Each bottom corner of a welded steel vending cabinet needs a piece that carries one swivel caster and one levelling foot. Take the inner corner where two 30 mm square rails meet at the post as the datum, with x along the front or rear rail and y along the side rail. The caster's plate is centred at x 125, y 55 and takes four M8 bolts from below on a 72 x 46 mm pattern; its wheel trails 24 mm. The foot's M16 stem rises at x 26, y 26 from a nut that gets welded underneath, and must be free to pass upward. The cabinet weighs up to 350 kg and may rest on two opposite corners while it is rolled, so count on 1.72 kN at the wheel. We need 800 a year, for left and right corners alike.

The load hangs beside the rails, so this is a plate welded along two edges. I cut it by laser from 8 mm S235, 190 x 110 mm. With the wheel trailing away from the long edge, the lever is 55 + 24 = 79 mm: 1,720 N x 79 / (184 x 8² / 6) = 69 MPa, well under the steel's 235.

Thickness also serves the threads. The four caster holes are tapped M8 straight into the plate, which gives a full diameter of thread without loose nuts. The foot's hole is a plain 18 mm, so the stem passes freely and the welded nut alone carries it.

The corner at the post is cut off by 6 mm to leave room for the frame's weld seams. Nothing is countersunk or folded, so the same plate turned over fits the opposite hand, and one drawing covers all four corners.

CAD program (build123d, mm):

```python
"""Caster pad."""

from build123d import *

PAD = 8
PAD_SIZE, CASTER_AT, FOOT_AT, CASTER_HOLES = (190, 110), (125, 55), (26, 26), (72, 46)  # from the frame's inner corner
SIDES = (-1, 1)


def corners(across, deep=None, x=0, y=0):
    return [(x + i * across / 2, y + j * (deep or across) / 2) for j in SIDES for i in SIDES]


with BuildPart() as pad:
    with BuildSketch(Plane.XY.offset(-PAD / 2)):
        Polygon((6, 0), (PAD_SIZE[0], 0), PAD_SIZE, (0, PAD_SIZE[1]), (0, 6), align=None)
        with Locations(*corners(*CASTER_HOLES, *CASTER_AT)):
            Circle(4, mode=Mode.SUBTRACT)
        with Locations(FOOT_AT):
            Circle(9, mode=Mode.SUBTRACT)
    extrude(amount=PAD)

result = pad.part
```
